A 13 kg battery stands in a field robot's side box, with its back against the wall and its front to the door. Something has to keep it there over bumps, yet let a person take it out in a minute. Please design that piece.

Datum: the back wall's inner face, at the battery's middle.

- Battery: 300 mm wide and 165 mm deep, with a plain front face. A carrying handle on the front starts 37 mm above the stud line.
- A soft pad in front of the battery needs a 2 mm gap.
- Two M6 studs stand on the wall, 166 mm either side of the middle, 16 mm long. At the wall each has a weld collar, 7.5 mm across and 1 mm high. Locking nuts fit them.
- The box's front is 188 mm from the wall.

Allow 3 g toward the door. The box is dry inside, though damp air gets in. We build 100 robots a year.

One bent strip does the job: a hat that passes round the battery's front and sits on both studs. Two nuts free it.

At 3 g the battery pushes with 383 N, or 191 N a foot. The stud is 14.5 mm from the middle of the leg, so the foot bends with 2.8 N m. A strip of 40 × 2 mm takes that with at most 130 MPa, even across the stud's 8 mm hole. At 40 mm wide it also stays 17 mm below the handle.

Inside, the hat measures 301 × 167 mm: half a millimetre of play at each side, and the 2 mm gap for the pad in front. Its face ends 169 mm from the wall, well inside the box. The feet reach 175 mm from the middle, and their 8 mm holes clear the studs' 7.5 mm collars, so that the feet sit flat on the wall.

I use galvanised DX51D, laser-cut and bent, because it resists damp air without paint.

The part in build123d (millimetres):

```python
"""Battery strap. The origin is on the wall, midway between the studs and at their height; y points up and z toward the door."""

from collections import namedtuple
from build123d import *

CLAMP_PLAY = 1
CASE_T = 2
FOAM_GAP = 2
STUD_Y, FOOT_Y = 166, 175
BATTERY = (165, 300, 160)
STRAP_W = 40
UP = (0, 0, 1)
ON_BASE = (Align.CENTER, Align.CENTER, Align.MIN)
SIDES = (-1, 1)
Fold = namedtuple("Fold", "plane path t r")  # sheet that lies left of a path with sharp corners; r is the inside radius


def cut_round_holes(d, points, depth):
    """Plain holes from z = 0 upward."""
    with Locations(*[p[:2] for p in points]):
        Cylinder(d / 2, depth, align=ON_BASE, mode=Mode.SUBTRACT)


def outline(points):
    """A sketch of the polygon; a third number rounds that corner."""
    turn = sum(a[0] * b[1] - a[1] * b[0] for a, b in zip(points, [*points[1:], points[0]]))
    with BuildSketch() as sketch:
        Polygon(*[p[:2] for p in (points if turn > 0 else points[::-1])], align=None)
        for p in points:
            if len(p) == 3:
                fillet(sketch.vertices().sort_by_distance((p[0], p[1], 0))[0], p[2])
    return sketch.sketch


def beside(path, distance):
    """The path moved to its left."""
    points = [Vector(p) for p in path]
    normals = [Vector(UP).cross(b - a).normalized() for a, b in zip(points, points[1:])]
    mitres = [(a + b) / (1 + a.dot(b)) for a, b in zip([normals[0], *normals], [*normals, normals[-1]])]
    return [((p + m * distance).X, (p + m * distance).Y) for p, m in zip(points, mitres)]


def folded(fold):
    """The section of a bent sheet."""
    near, far = list(fold.path), beside(fold.path, fold.t)
    for k in range(1, len(near) - 1):
        a, b, c = (Vector(p) for p in fold.path[k - 1:k + 2])
        left = (b - a).cross(c - b).Z > 0
        near[k] = (*near[k], fold.r + fold.t * left)
        far[k] = (*far[k], fold.r + fold.t * (not left))
    return fold.plane * outline(near + far[::-1])


def hat(plane, width, height, flange, t, gap):
    """A hat section of that inside width and height; its feet stand off the wall by the gap, which is 0 here."""
    half = width / 2
    return Fold(plane, [(-flange, gap), (-half, gap), (-half, height), (half, height), (half, gap), (flange, gap)], t, t)


STRAP_FOLD = hat(Plane.XZ, BATTERY[1] + CLAMP_PLAY, BATTERY[0] + FOAM_GAP, FOOT_Y, CASE_T, 0)

with BuildPart() as strap:
    extrude(folded(STRAP_FOLD), STRAP_W / 2, both=True)
    cut_round_holes(8, [(side * STUD_Y, 0) for side in SIDES], 2 * CASE_T)

result = strap.part
```
